- Job: a block that holds a skateboard truck 12.7 mm off the deck, so that the wheels clear the wood.
- Datum: centre of the face against the deck, which is flat there.
- Opposite face, at 12.7 mm: the truck's flat aluminium sole, 56 × 79 mm with 5 mm corners. At one 56 mm end the foot of the truck's pivot housing, 28 mm wide, reaches 3.5 mm further. At the other end a notch for the kingpin's head, 16 mm wide at the edge, runs 21 mm into the sole.
- Four 4.83 mm screws pass through at 41.3 × 63.5 mm, the longer spacing along the 79 mm side, and clamp the stack.
- Load: 1,000 N of rider, or 500 N acting 107.5 mm to one side.
- Rain, grit and road shock. The sides are in plain view.
- 40,000 a year.

The load is mostly compression over a broad face, so a solid block would waste material and would sink and cool slowly in a mould. I use injection-moulded PA6-GF30 in an egg-crate form: 2 mm outer walls, ribs 1.4 mm thick at their open edge and a 2 mm skin against the truck's sole. The cells open toward the deck, which hides them.

Each screw runs through a boss of full height, so its clamping force passes straight from sole to deck without bending the skin. The ribs cross at the bosses and tie them to the side walls. The holes are 5.4 mm at the sole, widening to 5.7 mm at the deck for the core pins.

The sides have 1° of draft. The block measures 56.5 × 79.5 mm at the deck and shrinks to the sole's 56 × 79 mm, so the two meet flush, except where the foot of the pivot housing overhangs the block by 3.5 mm at one end and the kingpin's notch leaves the skin bare at the other. Two 13 mm square openings go through the skin.

The model, in CadQuery:

```python
"""Riser. An egg-crate under a skin, open toward the deck, with a full-height boss round each screw."""

import cadquery as cq

HOLES_X = 41.3
HOLES_Y = 63.5
PLATE_W = 56
PLATE_L = 79
PLATE_R = 5
RISER_T, RISER_DRAFT = 12.7, 1
RISER_WALL, RISER_RIB, RISER_HOLE_D = 2, 1.4, 5.4


def mount_holes():
    return [(x * HOLES_X / 2, y * HOLES_Y / 2) for x in (-1, 1) for y in (-1, 1)]


width, length, rib_pitch, opening = PLATE_W + 0.5, PLATE_L + 0.5, HOLES_Y / 3, (13, 13)

outline = cq.Sketch().rect(width, length).vertices().fillet(PLATE_R)
cells = (
    cq.Sketch()
    .rect(width - 2 * RISER_WALL, length - 2 * RISER_WALL)
    .vertices()
    .fillet(PLATE_R - RISER_WALL)
    .reset()
    .rarray(HOLES_X, 1, 2, 1)
    .rect(RISER_RIB, HOLES_Y, mode="s")
    .reset()
    .rarray(1, rib_pitch, 1, 4)
    .rect(width, RISER_RIB, mode="s")
    .reset()
    .push(mount_holes())
    .circle(RISER_HOLE_D / 2 + RISER_RIB, mode="s")
    .reset()
)
# openings, where the baseplate covers them
openings = (
    cq.Sketch()
    .rarray(HOLES_X / 2, 1, 2, 1)
    .rect(*opening)
    .reset()
    .vertices()
    .fillet(3)
    .reset()
)

pockets = cq.Workplane("XY").placeSketch(cells).extrude(RISER_T - RISER_WALL, taper=RISER_DRAFT)
screw_hole = cq.Solid.makeCone(RISER_HOLE_D / 2 + 0.15, RISER_HOLE_D / 2, RISER_T)
screw_holes = cq.Workplane("XY").pushPoints(mount_holes()).eachpoint(lambda loc: screw_hole.moved(loc))
windows = (
    cq.Workplane("XY", origin=(0, 0, RISER_T))
    .placeSketch(openings)
    .extrude(-RISER_WALL, taper=-RISER_DRAFT)
)

result = (
    cq.Workplane("XY")
    .placeSketch(outline)
    .extrude(RISER_T, taper=RISER_DRAFT)
    .cut(pockets)
    .cut(screw_holes)
    .cut(windows)
)
```
